Design the bridge at the top of a caster fork, 400 a year. It joins two upright side plates to the swivel's stem. Take the underside of the stem's collar as the datum.

- Stem: a 20 mm round steel end below a 30 mm collar.
- Side plates: 4 mm steel, inner faces 62 mm apart, centred on the stem. Their upper edges can be made as long as this part.
- Tyre: 180 mm across, 46 wide, on an axle 42 mm behind the stem and 108 mm below the datum. Leave at least 10 mm over it for mud.
- Load: 1.7 kN rearward at the axle when the wheel meets a kerb.
- The joints are never taken apart.

The kerb's force reaches the stem by twisting this part on both sides of it. With the axle about 105 mm below the part's middle, each side carries 1,700 x 105 / 2 = 89 N m.

A flat plate does it, laser cut from S355 and welded to stem and side plates. It is 62 mm wide, to fit between the side plates, and 64 mm long, from 28 mm ahead of the stem to 36 mm behind. At 6 mm thick the twist gives about 124 MPa of shear, against some 205 MPa at yield. At 4 mm it would be about 270 MPa, and the plate would stay twisted.

The tyre's top lies 18 mm below the datum, so 12 mm remains for mud. The stem's hole is 20.2 mm, which lets the stem drop in and stand square on its collar before welding.

CAD program (build123d, mm):

```python
"""Fork crown."""

from build123d import *

BEARING = {"6004": (20, 42, 12), "6002": (15, 32, 9), "6802 pair": (15, 24, 10), "608": (8, 22, 7)}
FORK_HALF = 31
FORK_FRONT = -28
FORK_REAR = 36
CROWN_T = 6
STEM_D, HEAD_BORE, HEAD_RACE = BEARING["6004"]


def outline(points):
    """A face through points (u, v); a third number rounds that corner."""
    with BuildSketch() as sketch:
        Polygon(*[p[:2] for p in points], align=None)
        for u, v, radius in (p for p in points if len(p) > 2):
            fillet(sketch.vertices().sort_by_distance((u, v, 0))[0], radius)
    return sketch.sketch.face()


def plate(plane, points, t, mode=Mode.ADD):
    """Extrudes an outline from a plane."""
    extrude(plane * outline(points), amount=t, dir=plane.z_dir, mode=mode)


def rect(u0, v0, u1, v1, *radius):
    return [(u0, v0, *radius), (u1, v0, *radius), (u1, v1, *radius), (u0, v1, *radius)]


def holes(plane, spots, d, t):
    """Holes through the wall that starts on plane."""
    with Locations(*[plane.location * Pos(u, v, t / 2) for u, v in spots]):
        Cylinder(d / 2, t + 0.2, mode=Mode.SUBTRACT)


with BuildPart() as crown:
    plate(Plane.XY.offset(-CROWN_T), rect(-FORK_HALF, FORK_FRONT, FORK_HALF, FORK_REAR), CROWN_T)
    holes(Plane.XY.offset(-CROWN_T), [(0, 0)], STEM_D + 0.2, CROWN_T)

result = crown.part
```
